Each lead screw of a foam cutter is held lengthwise at one end only, by two 608 ball bearings (8 x 22 x 7). This part holds them behind a 3 mm sheet wall. Four a machine, 240 a year.

- Datum: the wall's rear face, on the screw's axis.
- The wall has a reamed 22 mm hole and three 4.5 mm holes on a 31 mm circle. The bearings must line up with the reamed hole.
- Thrust: 300 N running, 750 N in a stall, both ways.
- A spacer, 12 outside and 2.95 ±0.01 long, lies between the inner rings. A lock nut clamps the rings on it. The outer rings must be held 0.01 to 0.1 further apart than the spacer is long: less leaves end play, more would load the balls.
- The nut, 9.2 high, sits behind the second bearing and must end before a coupling 24 mm behind the wall.
- Room: 22 mm around the axis. On two of the four walls the nut of a home switch comes that near.

The gap between the outer rings decides everything, so one solid web sets it, with a bearing on each side. The web is 3 mm thick. If each of its faces holds ±0.015, it exceeds the spacer by 0.01 to 0.09. That takes both faces in one chucking, so a relief 22.4 across and 1.5 wide behind the web lets a grooving tool reach the back face through the 19.5 bore.

The front pocket is only 4 deep. The first bearing stands 3 mm out of it into the wall's reamed hole and centres the seat. The second sits in a 7 mm pocket. The seat is then 14 long, and the nut ends at 23.2, ahead of the coupling.

Thrust towards the wall goes straight into it. The other way, three M4 screws share 750 N, 250 each. Their threads leave 2.3 of metal to the relief and 2.5 to the 40 mm outside. Free-cutting steel suits the lathe work, and it is blackened.

The model, in build123d:

```python
"""Bearing seat. The lock nut draws a 608 bearing onto each side of its web. The first stands out into the wall's reamed hole, as the seat's pilot"""

from build123d import *

THICK = 3
LEAD_IN = 0.5
BEARING, BEARING_W = 22, 7  # 608
SEAT, SEAT_MOUTH, SEAT_PCD, SEAT_WEB = 40, 19.5, 31, 3
RELIEF, RELIEF_W = BEARING + 0.4, 1.5  # behind the web, so that both its faces are cut in one chucking
SEAT_L = 2 * BEARING_W + SEAT_WEB - THICK
POCKETS = (BEARING_W - THICK, BEARING_W)
UP = (Align.CENTER, Align.CENTER, Align.MIN)
DOWN = (Align.CENTER, Align.CENTER, Align.MAX)

with BuildPart() as seat:
    Cylinder(SEAT / 2, SEAT_L, align=DOWN)
    CounterBoreHole(SEAT_MOUTH / 2, BEARING / 2, POCKETS[0])
    with Locations((0, 0, -SEAT_L)):
        Cylinder(BEARING / 2, POCKETS[1], align=UP, mode=Mode.SUBTRACT)
    with Locations((0, 0, -POCKETS[0] - SEAT_WEB)):
        Cylinder(RELIEF / 2, RELIEF_W, align=DOWN, mode=Mode.SUBTRACT)
    rims = seat.edges().group_by(Axis.Z)
    chamfer(rims[0] + rims[-1], LEAD_IN)
    with PolarLocations(SEAT_PCD / 2, 3):
        Hole(4 / 2)

result = seat.part
```
